A ball bearing at 90,000 rpm needs a soft mount, so that the rotor's vibration is damped. This part joins the bearing to the rubber. Heights in mm are from the bearing's lower face.
- Bearing: 16 outside, 5 wide, at 0 to 5. Only its outer ring may be touched, outside diameter 9.1.
- Housing: bore 21.
- Two rubber rings, 18.5 bore and 1.5 cord, carry the part sideways.
- Rubber pad above: 20 x 13, underside at 6.6. It takes the thrust, 27 N upward and at most 33.
- Clamp disc below, top face at -0.3; its own rubber ring presses on the bearing.
- Sideways movement must end at a metal stop after about 0.2.
- Oil mist and fore-vacuum; 3,000 a year.

Stainless 304 needs no coating in oil and vacuum, and a piece this round is turned from bar in one go.

The bearing slides into a 16 mm bore, 5 mm deep, and pushes up against a lip 1.6 mm thick. The lip's bore is 13.25 mm, so it bears on the outer ring alone and passes the thrust to the pad over a wide flat face.

Two grooves, 18.5 mm at the root and 2 mm wide, hold the rubber rings. In the 21 mm housing they are squeezed from 1.5 to 1.25 mm, 17%, and have room to spread sideways. That leaves 1.25 mm of metal between groove and bearing. The outside is 20.6 mm, so the part moves 0.2 mm before metal meets metal.

The part in OpenSCAD (millimetres):

```openscad
// Bushing.

$fn = 96;

BEARING_D = 16;
BEARING_H = 5;
MOUNT_Z = 29;
MOUNT_TOP = 37;
FLOAT = 0.3;
SHIMS = 2;
SHIM_T = 0.3;
THRUST_PAD_T = 0.5;
BUSHING_D = 20.6;
BUSHING_LIP = 13.25;
BUSHING_CHAMFER = 0.2;
BEARING_Z = MOUNT_Z + FLOAT;
BUSHING_H = MOUNT_TOP - SHIMS * SHIM_T - THRUST_PAD_T - BEARING_Z;
DAMPER_GROOVES = [[18.5, 0.8, 2], [18.5, 3.8, 2]];  // root diameter, z, width
BODY_D = 91;

// Half section: out, up the outside, down the inside.
BUSHING = [
    [BEARING_D / 2, BUSHING_CHAMFER],
    [BEARING_D / 2 + BUSHING_CHAMFER, 0],
    [BUSHING_D / 2 - BUSHING_CHAMFER, 0],
    [BUSHING_D / 2, BUSHING_CHAMFER],
    [BUSHING_D / 2, BUSHING_H],
    [BUSHING_LIP / 2, BUSHING_H],
    [BUSHING_LIP / 2, BEARING_H],
    [BEARING_D / 2, BEARING_H]
];

// A half section revolved about z, less its outside grooves.
module turned(half_section, grooves = []) {
    rotate_extrude()
        difference() {
            polygon(half_section);
            for (groove = grooves)
                translate([groove[0] / 2, groove[1]])
                    square([BODY_D, groove[2]]);
        }
}

turned(BUSHING, DAMPER_GROOVES);
```
